Inner half of a toy robot's right thigh; it carries the leg on the pelvis. Datum: the hip axis at the thigh's seam, 34 mm from the robot's middle. "In" means toward that middle.

- Outer half: 8.5 mm socket on the hip axis; 4.6 mm screw sockets 19 forward, 27 down and 3 forward, 12 down.
- Pelvis: flank 20 in; bearing 12.3 mm, 20 to 26.7 in; swing ±20°.
- Crank: bore 10 mm with flats 8.2 apart, 27 to 32.5 in, and a 2.3 mm cross screw from above, 29.7 in.
- A motor lead with its 4.25 x 3.2 mm plug must pass through the hip.
- Knee: 8 mm pin, 53 down; boot's lug 11.4 in.
- Leg bar: 3 mm web, in the seam behind hip and knee, with a hip eye and flanges that reach 7 in and run out 30 down; its pelvis pin, up to 9 mm thick, 15 back, 3 up.
- 8.3 N on the foot, 6 out.
- 100,000 yearly.

The lead decides the hip. Its plug measures 5.3 mm over the corners, so the journal is hollow with a 5.6 mm bore, and that leaves a strong tube inside 12 mm. The foot's load stands 29 mm from the middle of the bearing: 8.3 N x 29 mm / 160 mm³ = 1.5 MPa.

I mould journal and half shell as one piece in ABS, which saves a joint at the most loaded place. Past the bearing the journal steps down to the crank's 10 mm with two flats, and a hole in its wall takes the end of the cross screw.

Inside the thigh the journal stands on a ribbed boss, and a 2.5 mm spigot on it enters the outer half, so both halves share the load. A notch in the boss lets the lead out toward the knee. The wall is 1.8 mm, flattened beside the pelvis and the boot. Windows behind hip and knee let the leg bar swing.

CAD program (FreeCAD, mm):

```python
"""Right thigh inner.

X points back, Y up from the floor and Z in from the seam; the hip axis stands at X = 0, Y = 158.
It is built as the left one, whose Z points out, and mirrored at the end.
"""

import math
import FreeCAD as App
import Part
from FreeCAD import Vector

WALL = 1.8
RIB = 1.3
DRAFT, LEAST_DRAFT = 1.0, 0.6
SHUT_OFF = 3.0  # lean of a window's edges, along which core and cavity shut on each other
PLAY = 0.3  # on the diameter of a running fit
SCREW_D = 2.3
PILOT_D = 1.8
BOSS_D = 4.6
SPIGOT = 1.0  # a boss enters its mate by SPIGOT
PIVOT_D = 8.0  # knee, shoulder lift and elbow
KNEE_Z = 105
HIP_Z = 158
BOOT_X = 38
THIGH_X = 34


def tan(degrees):
    return math.tan(math.radians(degrees))


def pairwise(items):
    return list(zip(items, items[1:]))


def count_up_to(values, value):
    """How many of the rising values do not exceed the given one."""
    return sum(1 for other in values if other <= value)


def rectangle(u0, v0, u1, v1):
    return [(u0, v0), (u1, v0), (u1, v1), (u0, v1)]


def inset(points, by):
    """The outline with every side moved inward."""
    turn = math.copysign(1, sum(a[0] * b[1] - a[1] * b[0] for a, b in pairwise([*points, points[0]])))
    ways = [(Vector(b[0], b[1], 0) - Vector(a[0], a[1], 0)).normalize() for a, b in pairwise([points[-1], *points, points[0]])]
    moves = [(a + b) * (turn * by / (1 + a.dot(b))) for a, b in pairwise(ways)]
    return [(u - move.y, v + move.x) for (u, v), move in zip(points, moves)]


def flat(points):
    return Part.Face(Part.makePolygon([*points, points[0]]))


def block(points, w0, w1, draft=0.0):
    """An outline at w0, drawn out to w1 and widening on the way by its draft."""
    a = [Vector(u, v, w0) for u, v in points]
    b = [Vector(u, v, w1) for u, v in inset(points, -abs(w1 - w0) * tan(draft))]
    sides = [flat([a[k - 1], a[k], b[k], b[k - 1]]) for k in range(len(points))]
    return Part.Solid(Part.Shell([flat(a), *sides, flat(b)]))


def post(at, d, w0, w1, draft=LEAST_DRAFT):
    """A round post, d across at w0 and widening toward w1 by its draft."""
    length, base = abs(w1 - w0), Vector(at[0], at[1], min(w0, w1))
    if not draft:
        return Part.makeCylinder(d / 2, length, base)
    start, end = d / 2, d / 2 + length * tan(draft)
    if w1 < w0:
        start, end = end, start
    return Part.makeCone(start, end, length, base)


def turned(profile, at):
    """A profile of (radius, w) turned about the pull."""
    face = flat([Vector(at[0] + r, at[1], w) for r, w in profile])
    return face.revolve(Vector(at[0], at[1], 0), Vector(0, 0, 1), 360)


def eased(rows, count):
    """Rows at even steps, on curves that pass through the given ones and never overshoot them."""
    steps = [math.hypot(b[0] - a[0], max(abs(q - p) for p, q in zip(a[1:], b[1:]))) for a, b in pairwise(rows)]
    rates = [[(q - p) / step for p, q in zip(a, b)] for (a, b), step in zip(pairwise(rows), steps)]
    slopes = [rates[0], *([2 * p * q / (p + q) if p * q > 0 else 0 for p, q in zip(a, b)] for a, b in pairwise(rates)), rates[-1]]
    run, out = [0], []
    for step in steps:
        run.append(run[-1] + step)
    for i in range(count):
        s = run[-1] * i / (count - 1)
        k = min(count_up_to(run, s), len(steps)) - 1
        t, h = (s - run[k]) / steps[k], steps[k]
        out.append([(1 + 2 * t) * (1 - t) ** 2 * a + t * (1 - t) ** 2 * h * p + t * t * (3 - 2 * t) * b + t * t * (t - 1) * h * q
                    for a, b, p, q in zip(rows[k], rows[k + 1], slopes[k], slopes[k + 1])])
    return out


def grown(rows, grow, count):
    """Even rows (v, u0, u1, height) of the surface that lies grow outside the given one."""
    fine = eased(rows, 300)
    along, low, high = [r[0] for r in fine], rows[0][0], rows[-1][0]

    def row_at(v):
        k = min(max(count_up_to(along, v), 1), len(fine) - 1)
        t = (v - along[k - 1]) / (along[k] - along[k - 1])
        return [a + t * (b - a) for a, b in zip(fine[k - 1], fine[k])]

    out, pick = [], max if grow > 0 else min
    ways = [(math.cos(math.radians(a)), math.sin(math.radians(a))) for a in range(-90, 91, 3)]
    for row in eased(rows, count):
        v = row[0] + grow * (2 * (row[0] - low) / (high - low) - 1)
        near = [(row_at(v + grow * s), grow * c) for c, s in ways if low - 1e-6 <= v + grow * s <= high + 1e-6]
        out.append((v, -pick(by - r[1] for r, by in near), pick(r[2] + by for r, by in near), pick(r[3] + by for r, by in near)))
    return out


def bezier(poles):
    curve = Part.BezierCurve()
    curve.setPoles(poles)
    return curve.toShape()


def section(row, look, past, tilt):
    """Half the outline at one row, from seam to seam; it leans in for draft and starts a little past the seam."""
    v, u0, u1, high = row
    crown = u0 + (u1 - u0) * look[2]

    def point(end, s, t):
        w = t * (high + past) - past
        return Vector(crown + (end - crown) * s - math.copysign(w * tan(DRAFT) * s, end - crown), v + w * tilt, -w)

    quarters = [[point(end, s, t) for s, t in ((1, 0), (0.995, p / 2), (0.95, p), (0.5 + q / 2, 0.5 + p / 2), (q, 0.93))] for end, (p, q) in zip((u0, u1), look)]
    spots = [*quarters[0], point(u0, 0, 1.07), *quarters[1][::-1]]
    edges = [bezier(spots[k:k + 3]) for k in range(0, 10, 2)]
    return Part.Wire([*edges, Part.makeLine(spots[-1], spots[0])])


def form(shape, grow=0.0):
    """The inner half of a sculpted body, grown or shrunk all round.

    shape: (look, rows). A row is (v, u0, u1, height at -w).
    A look is (quarter at u0, quarter at u1, place of the crown); a quarter is the two corners of a facet.
    """
    look, rows = shape
    rows = grown(rows, grow, 4 * len(rows) + 4)
    low, high = rows[0][0], rows[-1][0]
    sections = [section(r, look, 1 - grow / 4, tan(DRAFT) * (low + high - 2 * r[0]) / (high - low)) for r in rows]
    return Part.makeLoft(sections, True, False, False, 8)


def center(edge):
    return edge.valueAt(edge.getParameterByLength(edge.Length / 2))


def kink(solid, edge):
    """The angle by which the solid's surface turns at an edge."""
    middle = center(edge)
    faces = [face for face in solid.Faces if any(edge.isSame(other) for other in face.Edges)]
    normals = [face.normalAt(*face.Surface.parameter(middle)) for face in faces]
    return math.degrees(normals[0].getAngle(normals[-1]))


def rounded(room, where=lambda middle: True):
    """A room whose corners beyond the seam are rounded with half the wall, so that its walls meet without a notch"""
    edges = [edge for edge in room.Edges if center(edge).z < 0 and where(center(edge)) and kink(room, edge) > 20]
    return room.makeFillet(WALL / 2, edges)


def pilot(at, w0, w1):
    """A cored hole for a tapping screw, with a lead-in at w0."""
    way = math.copysign(1, w1 - w0)
    return turned([(0, w0 - way), (PILOT_D / 2 + 0.3, w0 - way), (PILOT_D / 2 + 0.3, w0), (PILOT_D / 2, w0 + 0.4 * way), (PILOT_D / 2 - abs(w1 - w0) * tan(LEAST_DRAFT), w1), (0, w1)], at)


def peg(at, root, tip, d, draft=0.0):
    """A peg with a lead-in at its tip."""
    way, end = math.copysign(0.4, tip - root), d / 2 - abs(tip - root) * tan(draft)
    return turned([(0, root), (d / 2, root), (end, tip - way), (end - 0.4, tip), (0, tip)], at)


def rib(u0, v0, u1, v1, w0, w1):
    return block(rectangle(u0, v0, u1, v1), w0, w1, LEAST_DRAFT)


KNEE, KNEE_R = (0, KNEE_Z), 11
FORK = 15.4
HIP = (0, HIP_Z)
BAR_WEB_X = 32.5
THIGH = (((0.42, 0.52), (0.6, 0.5), 0.52), (
    (103, -19, 4, 7), (107, -25, 6, 9.5), (114, -29.5, 8, 12.3), (122, -31.5, 15, 17), (131, -32.5, 17, 22), (141, -32, 18, 24.5),
    (151, -29.5, 18, 22), (161, -23, 17, 18.5), (167.5, -14, 13, 15.5), (171.5, -4, 5, 12)))
THIGH_SCREWS = [(-19, 131), (-3, 146)]
THIGH_KNEE = THIGH_X - BOOT_X + FORK - PLAY
PELVIS_X, HIP_BEARING_X, HIP_END_X = 14, 7.3, 1.5  # flank of the pelvis, inner end of its bearing, end of the journal
HIP_D, HIP_KEY_D, HIP_KEY_FLATS, HIP_BORE = 12, 10, 8.2, 5.6  # the bore passes the motor lead's plug, 4.25 x 3.2
HIP_BOSS_D, HIP_SPIGOT_D, HIP_SPIGOT, HIP_NOTCH = 11, 8.5, 2.5, 220  # the journal runs on through the thigh; direction of the lead's notch
HIP_SCREW_X = 4.3


def thigh_flats(sink=0.0):
    """The inner half is flattened beside the pelvis and beside the boot's lug."""
    return [post(KNEE, 2 * KNEE_R + 4 + 1.6 * sink, -(THIGH_KNEE - sink - 0.02), -32, 12),
            post((-2, HIP_Z + 2), 45 + 1.6 * sink, PELVIS_X + PLAY - THIGH_X + sink, -32, 12)]


def thigh_rooms(wall):
    knee = post(KNEE, 2 * (KNEE_R - wall) - 0.6, -(THIGH_KNEE - wall), 2, DRAFT)
    knee.rotate(Vector(*KNEE, 0), Vector(0, 0, 1), 110)
    return form(THIGH, -wall).cut(thigh_flats(wall)), knee


def thigh_openings():
    """Ways for the leg bar at hip and knee, and for the leads under the knee pin."""
    hip = block([(7.9, 180), (7.9, 153.5), (12.5, 150.2), (30, 149.5), (30, 180)], -21, 2, SHUT_OFF)
    knee = block([(-5, 90), (20, 90), (20, 124.6), (4, 124.6), (4, 101), (-5, 100)], BAR_WEB_X - 0.6 - THIGH_X, 2, SHUT_OFF)
    return [hip, knee]


def hip_key(w0, w1):
    """The journal's end, with two flats."""
    flats = HIP_KEY_FLATS / 2
    return post(HIP, HIP_KEY_D, w0, w1, -LEAST_DRAFT).common(block(rectangle(-flats, HIP_Z - 8, flats, HIP_Z + 8), w0, w1, -LEAST_DRAFT))


def hip_screw_hole(w, d):
    """The cross screw threads into the crank, and its end stands in the journal's wall as a pin."""
    return Part.makeCylinder(d / 2, 59, Vector(0, HIP_Z + 1, w), Vector(0, 1, 0))


def hip_boss():
    """The journal's root: a ribbed tube from the inner wall to the seam."""
    ribs = [rib(-30, HIP_Z - RIB / 2, 0, HIP_Z + RIB / 2, -1.5, -30), rib(-2.2 - RIB / 2, THIGH_SCREWS[1][1], -2.2 + RIB / 2, 175, -1.5, -30)]
    return [post(HIP, HIP_BOSS_D, 3, -30, DRAFT), *ribs]


def make_left_thigh_inner():
    """The inner half carries the hollow hip journal, whose root is seated in the outer half."""
    bosses = [*(post(at, BOSS_D, 3, -45) for at in THIGH_SCREWS), *hip_boss()]
    thigh = form(THIGH).cut(thigh_flats())
    thigh = thigh.fuse(post(KNEE, 2 * KNEE_R - 0.6, -THIGH_KNEE, 1.2, DRAFT)).removeSplitter()
    step = HIP_BEARING_X - PLAY - THIGH_X
    thigh = thigh.fuse([post(HIP, HIP_D, step, -12), hip_key(step + 1, HIP_END_X - THIGH_X)]).removeSplitter()

    hollow, knee = thigh_rooms(WALL)
    hollow = hollow.cut(bosses).Solids[0]
    # rounded at the foot of the step beside the pelvis, and along the root of the hip's long rib
    hollow = rounded(hollow, lambda middle: middle.z < -21 and middle.y > THIGH_SCREWS[0][1] + BOSS_D / 2 and middle.x > -12)
    hollow = rounded(hollow, lambda middle: abs(middle.y - HIP_Z) < RIB and middle.z < -2 and (middle.x < -HIP_D / 2 or middle.z < -17))
    thigh = thigh.cut([hollow, rounded(knee)])

    beyond_seam = Part.makeBox(300, 550, 30, Vector(-150, -150, 0))
    thigh = thigh.cut([beyond_seam, *thigh_openings(), post(KNEE, PIVOT_D + PLAY, -5, -25, 0)])

    spigots = [post(at, BOSS_D - 0.2, SPIGOT, -0.5, 0) for at in THIGH_SCREWS]
    hip_spigot = peg(HIP, -0.5, HIP_SPIGOT, HIP_SPIGOT_D + 0.1, DRAFT)
    hip_spigot.rotate(Vector(*HIP, 0), Vector(0, 0, 1), HIP_NOTCH)
    thigh = thigh.fuse([*spigots, hip_spigot]).removeSplitter()

    lead_way = rib(0, -1.3, 6.2, 1.3, -7, HIP_SPIGOT + 1)
    lead_way.Placement = App.Placement(Vector(*HIP, 0), App.Rotation(Vector(0, 0, 1), HIP_NOTCH))
    pilots = [pilot(at, SPIGOT, -9.5) for at in THIGH_SCREWS]
    thigh = thigh.cut([*pilots, post(HIP, HIP_BORE, -34, HIP_SPIGOT + 1), lead_way, hip_screw_hole(HIP_SCREW_X - THIGH_X, SCREW_D + 0.1)])
    return thigh.removeSplitter()


result = make_left_thigh_inner().mirror(Vector(0, 0, 0), Vector(0, 0, 1))
Part.show(result)
```
